Please design the heated plate that touches the hair in a straightener. Two identical ones face each other, so 200,000 a year. Hair is drawn across the plate's width at up to 235 °C. A hard squeeze puts about 42 N on it.

Datum: the middle of the hair face, z = 0, depth negative. The cover's opening is 92.8 x 25.7 mm; at least 80 mm of the length must be flat.

Behind the face lies a wrapped flat heater, 15.2 mm wide and 1.5 mm thick, with its back at z -2.8. A spring clip behind the heater needs a ledge on each side to push against, at z -4.9 and 7.4 to 8.6 mm from the middle. The carrier slides on lengthwise. Its hooks reach in to 9.9 mm from the middle, between z -2.8 and -4.8, and need a ledge under them. Its walls stand 11 mm from the middle, its floor at z -6.2.

Everything that mates with this plate runs lengthwise, so a single section can carry it all. That suits an extrusion in 6063 aluminium, which also spreads the heater's warmth. It is sawn to 90 mm and is 25 mm wide.

The metal is 1.3 mm thick over the heater, for quick heating, and 2.6 mm beside it. The step forms a bed 15.6 mm wide that locates the heater. On each side a 1.2 mm web carries a T-shaped foot from 7.4 to 10.9 mm off the middle. The clip pushes on the foot's inner ledge and the carrier's hooks hold the outer one, so no screw or hole is needed.

The long edges have a 1.8 mm radius, because the hair bends over them. The front edge is milled to 1 mm, which leaves 89 mm flat. Polishing and anodising finish the face.

CAD program (CadQuery, mm):

```python
"""Plate."""

import math

import cadquery as cq

PLATE_L = 90
PLATE_W = 25
PLATE_T, PLATE_EDGE, PLATE_R, PLATE_NOSE = 1.3, 2.6, 1.8, 1
FOOT_TOP, FOOT_Z, FOOT_IN, FOOT_OUT, WEB_IN = -4.9, -6.1, 7.4, 10.9, 8.6
HEATER = (70, 15, 1.3)


def both(half_outline):
    return half_outline + [(-y, z) for y, z in reversed(half_outline)]


def make_plate():
    outline = both([
        (HEATER[1] / 2 + 0.3, -PLATE_T),
        (HEATER[1] / 2 + 0.3, -PLATE_EDGE),
        (WEB_IN, -PLATE_EDGE),
        (WEB_IN, FOOT_TOP),
        (FOOT_IN, FOOT_TOP),
        (FOOT_IN, FOOT_Z),
        (FOOT_OUT, FOOT_Z),
        (FOOT_OUT, FOOT_TOP),
        (WEB_IN + 1.2, FOOT_TOP),
        (WEB_IN + 1.2, -PLATE_EDGE),
        (PLATE_W / 2, -PLATE_EDGE),
        (PLATE_W / 2, 0),
    ])
    plate = (
        cq.Workplane("YZ")
        .polyline(outline).close()
        .extrude(PLATE_L / 2, both=True)
        .edges("|X and >Z").fillet(PLATE_R)
        .edges("|X and <Z").fillet(0.4)
    )

    # Rounded nose along the top edge of the -X end
    x = PLATE_NOSE - PLATE_L / 2
    d = PLATE_NOSE * math.sqrt(0.5)
    nose = (
        cq.Workplane("XZ")
        .moveTo(x - PLATE_NOSE, -PLATE_NOSE)
        .threePointArc((x - d, d - PLATE_NOSE), (x, 0))
        .lineTo(x, PLATE_NOSE)
        .lineTo(x - 2 * PLATE_NOSE, PLATE_NOSE)
        .lineTo(x - 2 * PLATE_NOSE, -PLATE_NOSE)
        .close()
        .extrude(PLATE_W, both=True)
    )
    return plate.cut(nose)


result = make_plate()
```
